Gloved fingers flip this lever to clamp or free a 25 mm restraint strap on the side of a gel imager, of which 600 are built a year. It turns on a fixed 4 mm pin, 8 mm above the strap's flat bed, between two cheeks that stand 27.2 mm apart at the pin and end 27.5 mm ahead of it, 9 mm above the bed; a wave washer at each side needs about 0.7 mm. Shut, it should squeeze the strap to 0.8 mm across its whole width, and lifting it by 60° should ease that; the strap may pull with 200 N, and the parts are wiped with water and 70% ethanol.

Squeezing the strap to 0.8 mm over a bed 8 mm below the pin calls for a cam that reaches 7.2 mm. Lifted by 60°, the cam reaches only about 6.8 mm, so the gap grows to 1.2 mm and the strap loosens. Its grip at 200 N is to be tested.

The lever is moulded in ABS, 26 mm wide at the cam, so that it covers the 25 mm strap. It would be almost 14 mm thick at the pin, and would sink as it cooled. Two pockets from below bring most walls to about 2.8 mm.

The pockets alone would leave just the side walls to press on the strap. A 2 mm rib between them carries the cam's crest right across, and the pin lies directly behind it.

A lip 28.5 mm from the pin reaches just past the cheeks for a thumb. The 4.2 mm bore turns freely on the pin; it is drilled, since it lies across the mould's pull.

CAD program (CadQuery, mm):

```python
"""Buckle lever. Its cam passes dead centre as it shuts on a 25 mm strap; two wave washers keep it where it is set."""

import cadquery as cq

LEVER_WIDE = 26


def prism(plane, corners, start, end):
    """An outline of corners (u, v) or (u, v, radius), extruded along the plane's normal."""
    outline = cq.Workplane(plane).workplane(offset=start)
    part = outline.polyline([c[:2] for c in corners]).close().extrude(end - start)
    for u, v, radius in (c for c in corners if len(c) == 3):
        middle = outline.plane.toWorldCoords((u, v, (end - start) / 2)).toTuple()
        part = part.edges(cq.selectors.NearestToPointSelector(middle)).fillet(radius)
    return part


LEVER_BORE = 4.2
LEVER_UNDER = [(-6.5, 0), (-5.5, -4), (-3, -6.3), (0.5, -7.2), (4, -5.5), (8, 0), (24, -1.5), (28.5, 0)]  # the cam, then the thumb lip
LEVER_TOP = [(28.4, 2.6, 0.8), (23.5, 1.2, 4), (-6.3, 8, 6)]


def lever_room():
    """Two pockets; the rib between them carries the cam's peak across the whole strap."""
    half = LEVER_WIDE / 2 - 2.8
    across = prism("XZ", [(-half, -8), (half, -8), (half - 0.2, 8), (0.2 - half, 8)], -30, 30)
    return [
        prism("YZ", pocket, -20, 20).intersect(across)
        for pocket in (
            [(-3.6, -8), (-0.5, -8), (-0.7, 4), (-3.4, 4.6, 1.5)],
            [(1.5, -8), (18, -8), (18, -0.3), (1.7, 3.4)],
        )
    ]


def lever_moulding():
    half = LEVER_WIDE / 2
    across = prism("XZ", [(-half, -8), (half, -8), (half - 0.2, 8), (0.2 - half, 8)], -30, 30)
    part = prism("YZ", LEVER_UNDER + LEVER_TOP, -20, 20).intersect(across)
    for pocket in lever_room():
        part = part.cut(pocket)
    return part


bore = cq.Workplane("YZ").workplane(offset=-30).circle(LEVER_BORE / 2).extrude(60)

result = lever_moulding().cut(bore)
```
